Turned by hand, this screw presses a tube bender's carriage down with 15 kN over 110 mm of travel, and lifts it again. Take the upper face of the thrust bearing as datum: the bearing (51204, 20 mm bore, 14 mm high, 30 mm ball circle) sits on a 7 mm thick floor with a 20.5 mm hole, and a cross pin's top lies 26 mm below the datum. The screw runs in a fixed 24 x 4 mm trapezoidal nut, 27 mm long, and carries a 19 mm long lock nut above it; both have 20 mm bores, and the fixed nut can only be passed from below. A 12 mm sliding bar at the top applies up to 50 N m. The thread is greased, the shop is dusty, and 2,000 are needed yearly.

Thrust, hand torque and a cross hole meet in one slender part, so I turn it from 42CrMo4. Below the fixed nut the 19 mm relief carries 15,000/284 = 53 MPa; above it, 50 N m twists the 19.5 mm root with 34 MPa. The head is weaker: beside the cross hole only two segments of 34 mm² remain, their centroids 15 mm apart, and the same torque shears them with 50,000/(34 x 15) = 98 MPa on average. The stress peaks at the hole's edges, so I take the steel quenched and tempered; it then yields at 750 MPa in tension, or about 430 MPa in shear.

A 31 mm collar, 6 mm thick, backs the bearing beyond its 30 mm ball circle. The threaded shank ends 165 mm above the datum: 6 for the collar, 110 of travel, 27 and 19 for the nuts, and a little clearance. The head above is 19 mm in diameter, so it passes through both nuts, and its 12.2 mm cross hole lets the bar slide.

Below the bearing, the tip has a circlip groove 22.3 mm down. That leaves room for bearing, floor, a 1 mm shim and 0.3 mm of play, so the screw can lift the carriage. The tip ends at 25.1 mm, clear of the pin.

The model, in CadQuery:

```python
"""Feed screw."""

import math
import cadquery as cq

EDGE, CHAMFER = 0.5, 1  # broken edges
PLAY = 0.05  # running fits
SCREW_D, LEAD, SCREW_ROOT, FLANK, GROOVE_FLOOR = 24, 4, 19.5, 15, 1.4
THREAD_CHAMFER = 2.5
SHANK_L = 165  # from the bearing to the head
COLLAR_D, COLLAR_L, RELIEF_D, RELIEF_L = 31, 6, 19, 6  # the collar backs the bearing past its ball circle
HEAD_D, HEAD_L, CROSS_HOLE, CROSS_DROP = 19, 18, 12.2, 10  # the head passes through both nuts
THRUST_BORE = 20
THRUST_H = 14
THRUST_SEAT = 8  # its bored recess in the bridge, which centres it and holds the grease
TIP_D = THRUST_BORE
TIP_PLAY = 0.3
TIP_EDGE = 1.5
BRIDGE_T = 15
CLIP_20 = (19, 1.2, 2.6, 4, 2)  # DIN 471: groove, thickness, width, lug, plier hole
GROOVE_W = 1.3
SHIM_T = 1
SCREW_TOP = SHANK_L + HEAD_L
TIP_GROOVE = THRUST_H + BRIDGE_T - THRUST_SEAT + SHIM_T + TIP_PLAY
TIP_L = TIP_GROOVE + GROOVE_W + TIP_EDGE


def thread_groove(floor_d, mouth_d, z):
    """One turn of the feed thread's groove, which passes +x at height z."""
    floor, mouth = floor_d / 2, mouth_d / 2
    flare = GROOVE_FLOOR / 2 + abs(mouth - floor) * math.tan(math.radians(FLANK))
    path = cq.Wire.makeHelix(LEAD, LEAD, floor, center=cq.Vector(0, 0, z))
    return (
        cq.Workplane("XZ")
        .polyline([
            (floor, z - GROOVE_FLOOR / 2),
            (mouth, z - flare),
            (mouth, z + flare),
            (floor, z + GROOVE_FLOOR / 2),
        ])
        .close()
        .sweep(cq.Workplane(obj=path), isFrenet=True)
    )


groove, start = thread_groove(SCREW_ROOT, SCREW_D + 1, 0), COLLAR_L + RELIEF_L

screw = (
    cq.Workplane("XY", origin=(0, 0, start))
    .circle(SCREW_D / 2)
    .extrude(SHANK_L - start)
    .faces(">Z")
    .edges()
    .chamfer(THREAD_CHAMFER)
)
for k in range(start // LEAD - 1, SHANK_L // LEAD + 2):
    screw = screw.cut(groove.translate((0, 0, k * LEAD)))

head = (
    cq.Workplane("XY", origin=(0, 0, SHANK_L))
    .circle(HEAD_D / 2)
    .extrude(HEAD_L)
    .faces(">Z")
    .edges()
    .chamfer(CHAMFER)
)

# relief, collar for the bearing and tip
tip_r = (TIP_D - PLAY / 2) / 2
tip = (
    cq.Workplane("XZ")
    .polyline([
        (0, -TIP_L),
        (tip_r - EDGE, -TIP_L),
        (tip_r, -TIP_L + EDGE),
        (tip_r, -TIP_GROOVE - GROOVE_W),
        (CLIP_20[0] / 2, -TIP_GROOVE - GROOVE_W),
        (CLIP_20[0] / 2, -TIP_GROOVE),
        (tip_r, -TIP_GROOVE),
        (tip_r, 0),
        (COLLAR_D / 2, 0),
        (COLLAR_D / 2, COLLAR_L),
        (RELIEF_D / 2, COLLAR_L),
        (RELIEF_D / 2, start),
        (0, start),
    ])
    .close()
    .revolve(360, (0, 0, 0), (0, 1, 0))
)

cross_hole = (
    cq.Workplane("YZ", origin=(0, 0, SCREW_TOP - CROSS_DROP))
    .circle(CROSS_HOLE / 2)
    .extrude(HEAD_D, both=True)
)

result = screw.union(head).union(tip).cut(cross_hole)
```
